This is the bottom of a control cabinet for a dusty workshop; we build 12 a year.

The cabinet's walls leave a space of 399 x 1,380 mm, and the floor is welded to them all round. Taking the middle of that space as the datum, four feet of rectangular tube, 90 x 60 mm in plan, are welded underneath at ±150 mm across and ±655 mm along.

The whole cabinet weighs about 300 kg with its console. If the shop floor is uneven, two feet may carry it all, 1.5 kN each. The control gear hangs on the back wall, so nothing stands on this piece. The lowest opening in the walls starts 115 mm above the floor's underside and must stay clear. An upright post, welded inside the front wall at its middle, starts 30 mm above the floor's underside, so the floor may rise no higher there. No cable or pipe passes through the bottom.

The feet push up near the corners, while the load comes down through the walls. The floor's job is to join the two without buckling, and to keep dust out.

I bend it from 2 mm DC01 as a shallow pan, 399 x 1,380 mm, with all four sides turned up 30 mm. The upright rims lie flat against the walls and give the welds an overlap; a bare sheet edge would offer only 2 mm. They also stand close beside the feet, which reach to 195 mm of the pan's 199.5 mm half width. So the 1.5 kN crosses only a few millimetres of flat sheet before it reaches an upright rim.

At 30 mm, the rims stay far below the opening at 115 mm, and the front one ends just where the post begins. The corners are relieved so that the four bends don't collide. Each relief leaves a 6 mm square notch in the flat sheet, and inside the rims a way of 4 x 4 mm would let dust in. So all four corners are welded shut from below when the floor is welded in, before the feet go on and the cabinet is painted. The program shows the pan as it is bent, with its corners still open. There are no other holes, as nothing passes through.

The part in build123d (millimetres):

```python
"""Cabinet floor."""

from build123d import *

SIDES = (-1, 1)


def pair(half, middle=0):
    return (middle - half, middle + half)


SHEET = 2
CAB_W = 403
CAB_D = 1384
CAB_LIP = 30


def block(xs, ys, zs, mode=Mode.ADD):
    with Locations((min(xs), min(ys), min(zs))):
        Box(*(abs(b - a) for a, b in (xs, ys, zs)), align=Align.MIN, mode=mode)


def folded(points, t, length, plane=Plane.YZ):
    """Bent sheet, centred on the plane: one face follows the points, the metal lies to their left, and the inside radius is t."""
    face = [Vector(p) for p in points]
    ways = [(b - a).normalized() for a, b in zip(face, face[1:])]
    lefts = [Vector(-w.Y, w.X) for w in (ways[0], *ways, ways[-1])]
    back = [p + (m + n) * t / (1 + m.dot(n)) for p, m, n in zip(face, lefts, lefts[1:])]
    with BuildSketch(plane) as section:
        Polygon(*face, *back[::-1], align=None)
        for p, q, a, b in zip(face[1:], back[1:], ways, ways[1:]):
            for corner, r in zip((p, q) if a.cross(b).Z > 0 else (q, p), (2 * t, t)):
                fillet(section.vertices().sort_by_distance(corner)[0], r)
    extrude(section.sketch, length / 2, both=True)


def pan(w, h, depth, t=SHEET):
    """A sheet with four sides bent up, relieved at the corners."""
    for across, along, plane in ((w, h, Plane.XZ), (h, w, Plane.YZ)):
        folded([(-across / 2, depth), (-across / 2, 0), (across / 2, 0), (across / 2, depth)], t, along - 6 * t, plane)
    for s in SIDES:
        block((s * w / 2, s * (w / 2 - t)), pair(h / 2 - t - 0.3), (3 * t, depth))
        block(pair(w / 2 - t - 0.3), (s * h / 2, s * (h / 2 - t)), (3 * t, depth))


# The corner reliefs are welded shut as the floor is welded in, and drawn open
with BuildPart() as floor:
    pan(CAB_W - 2 * SHEET, CAB_D - 2 * SHEET, CAB_LIP)

result = floor.part
```
